- Carries the focusing lens of a 750 W laser cutting head, and can be shifted sideways to centre the beam in the nozzle.
- Datum: the lens's flat face is z 0, on the optical axis.
- Lens: 19.95 mm diameter, 3 mm at the edge and 3.65 mm at the centre, curved side up. A beam of 17 mm must pass.
- Housing: a 27 mm bore with its floor at z −1.5, open to 20 mm below. A spacer above ends at z 6.7.
- Two M4 screws at right angles press on the part at z 2.5. Spring plungers opposite push back with 4 to 9 N; their stroke is 0.8 mm, and they stand half pressed in.
- It must slide freely and not tilt.
- 60 a year.

Everything is round and about one axis, so the cell is turned from 6061 and anodised. Seat and outside can be cut in one clamping, which keeps the lens true to the rim that the screws push.

The outside is 26 mm in a 27 mm bore: 0.5 mm of room each way, of which the plungers' stroke serves 0.4 mm. Even fully to one side, its foot, with its edge chamfered, still overlaps the housing's floor by 2 mm. The cell is 8 mm high in an 8.2 mm space. The 0.2 mm of end play lets it slide, and the tall rim in a shallow space keeps it from tilting.

The lens lies on a lip 1.5 mm high with an 18 mm opening, so 1 mm of its edge is supported all round. A 17 mm opening would clear the 17 mm beam only while the cell is centred: shifted by 0.4 mm, the lip would cut 0.4 mm into one side. Both screws together can shift the cell further, until the bore stops it at 0.5 mm; 17 + 2 × 0.5 = 18 mm just clears the beam there too. The lens moves with the cell, so its designer is asked for one that is clear over 18 mm instead of 17; with the same curve, its centre grows from 3.65 to 3.72 mm. The seat is 6.5 mm deep, which puts the lens's curved top below the rim, safe from the spacer. Adhesive at its edge, clear of the beam, holds it down when the head tilts. A 3 mm wall round the lens takes the screws, which press between foot and rim.

The part in build123d (millimetres):

```python
"""Lens cell. Its z 0 lies on the optical axis, 73 mm above the lens's flat face."""

import math
from typing import NamedTuple
from build123d import *

ADD, CUT = Mode.ADD, Mode.SUBTRACT
Y = Vector(0, 1, 0)
Z = Vector(0, 0, 1)
HERE = Location()
PITCH = {3: 0.5, 4: 0.7, 5: 0.8, 6: 1, 8: 1.25, 10: 1.5, 12: 1.75, 16: 2, 20: 2.5}
CLEARANCE = {3: 3.4, 4: 4.5, 5: 5.5, 6: 6.6, 8: 9, 10: 11, 12: 13.5, 16: 17.5, 20: 22}
HEAD = {3: 5.5, 4: 7, 5: 8.5, 6: 10, 8: 13, 10: 16, 12: 18, 16: 24, 20: 30}
LEAD_IN = 0.5


class Lens(NamedTuple):
    """A plano-convex lens of fused silica, with a flat land round its clear aperture."""
    d: float
    focal: int
    clear: int
    edge: int
    index: float = 1.45

    @property
    def radius(self):
        return (self.index - 1) * self.focal

    @property
    def thick(self):
        return self.edge + self.radius - math.sqrt(self.radius ** 2 - self.clear ** 2 / 4)

    @property
    def working(self):
        """From the flat face to the focus."""
        return self.focal - self.thick / self.index


CLEAR_H = 2350
SHOULDER_OUT = 150
SHOULDER_UP = 525
UPPER_ARM_L = 790
ELBOW_UP = 250
FOREARM_L = 835
SWIVEL, LEAN, ELBOW_ANGLE, BEND = 1.2, 31.5, 109.5, 39
BASE = Location(Plane((0, 0, CLEAR_H), Y, -Z))
TURRET = BASE * Rot(0, 0, -SWIVEL)
SHOULDER = TURRET * Pos(SHOULDER_OUT, 0, SHOULDER_UP) * Rot(0, -LEAN, 0)
ELBOW = SHOULDER * Pos(0, 0, UPPER_ARM_L) * Rot(0, -ELBOW_ANGLE, 0)
FOREARM = ELBOW * Pos(0, 0, ELBOW_UP)
WRIST = FOREARM * Pos(FOREARM_L, 0, 0) * Rot(0, -BEND, 0)
BEAM_X = 254
CONE_END, CERAMIC_H, NOZZLE_H, STAND_OFF = -174, 8, 14, 1
FOCUS_LENS = Lens(20, 125, 18, 3)  # clear for a 17 mm beam with the cell 0.5 mm off centre
GLASS_T = 5
FOCUS_Z = round(CONE_END - CERAMIC_H - NOZZLE_H - STAND_OFF + FOCUS_LENS.working + GLASS_T * (1 - 1 / FOCUS_LENS.index), 1)
CELL_D = 26
CELL_Z = (FOCUS_Z - 1.5, FOCUS_Z + 6.5)
BEAM = WRIST * Pos(BEAM_X, 0, 0)
LENS_CELL = [(FOCUS_LENS.clear, CELL_Z[0]), (CELL_D, CELL_Z[0]), (CELL_D, CELL_Z[1]), (FOCUS_LENS.d, CELL_Z[1]), (FOCUS_LENS.d, FOCUS_Z), (FOCUS_LENS.clear, FOCUS_Z)]


def tap_drill(m):
    return {8: 6.8, 12: 10.2}.get(m, round(m - PITCH[m], 1))


def counterbore(m):
    return HEAD[m] + (0.8 if m < 6 else 1.4)


def rod(d, z0, z1, at=HERE, mode=ADD):
    """A cylinder along the z axis of one place or several."""
    with Locations(*[place * Pos(0, 0, (z0 + z1) / 2) for place in (at if isinstance(at, list) else [at])]):
        Cylinder(d / 2, abs(z1 - z0), mode=mode)


def outline(points, radius=0):
    """A polygon, with rounded corners if a radius is given."""
    with BuildSketch(mode=Mode.PRIVATE) as sketch:
        add(Face(Wire.make_polygon(points if Face(Wire.make_polygon(points)).normal_at().Z > 0 else points[::-1])))
        if radius:
            fillet(sketch.vertices(), radius)
    return sketch.sketch.face()


def revolved(profile, at=HERE, mode=ADD, radius=0):
    """A body of revolution from (diameter, z) points, round the z axis of a place; radius rounds its corners off the axis."""
    face = outline([(d / 2, z) for d, z in profile])
    if radius:
        face = face.fillet_2d(radius, [v for v in face.vertices() if v.X > 0])
    add(at * Solid.revolve(Plane.XZ * face, 360, Axis.Z), mode=mode)


def chamfered(profile):
    """The profile as (radius, z), with a lead-in at each square outside corner."""
    points = [Vector(d / 2, z) for d, z in profile]
    turn, out = sum(a.cross(b).Z for a, b in zip(points, points[1:] + points[:1])), []
    for a, b, c in zip(points[-1:] + points, points, points[1:] + points[:1]):
        u, v = b - a, c - b
        broken = b.X > 1 and abs(u.dot(v)) < 1e-6 and u.cross(v).Z * turn > 0 and min(u.length, v.length) >= 3.8 * LEAD_IN
        out += [b - u.normalized() * LEAD_IN, b + v.normalized() * LEAD_IN] if broken else [b]
    return [(round(p.X, 3), round(p.Y, 3)) for p in out]


def turned(profile):
    revolved([(2 * r, z) for r, z in chamfered(profile)])


def local(places, frame):
    return [frame.inverse() * place for place in places]


def tapped(bolts, frame, through=0):
    """The tapped holes for these screws in the piece that stands at `frame`: blind, with the drill's hole below the thread, or through a wall."""
    places = local(bolts.places, frame)
    rod(bolts.m, -(through or bolts.depth), 0, places, CUT)
    if not through:
        rod(tap_drill(bolts.m), -bolts.depth - 3 * PITCH[bolts.m], 0, places, CUT)


def cleared(bolts, frame, sunk=0):
    """Their clearance holes, with counterbores if the heads are sunk."""
    places = local(bolts.places, frame)
    rod(CLEARANCE[bolts.m], 0, bolts.grip, places, CUT)
    if sunk:
        rod(counterbore(bolts.m), bolts.grip, bolts.grip + sunk, places, CUT)


profile = LENS_CELL
frame = BEAM
taps = ()
clears = ()
sunk = 0

with BuildPart() as part:
    turned(profile)
    for bolts in taps:
        tapped(bolts, frame)
    for bolts in clears:
        cleared(bolts, frame, sunk)

result = part.part
```
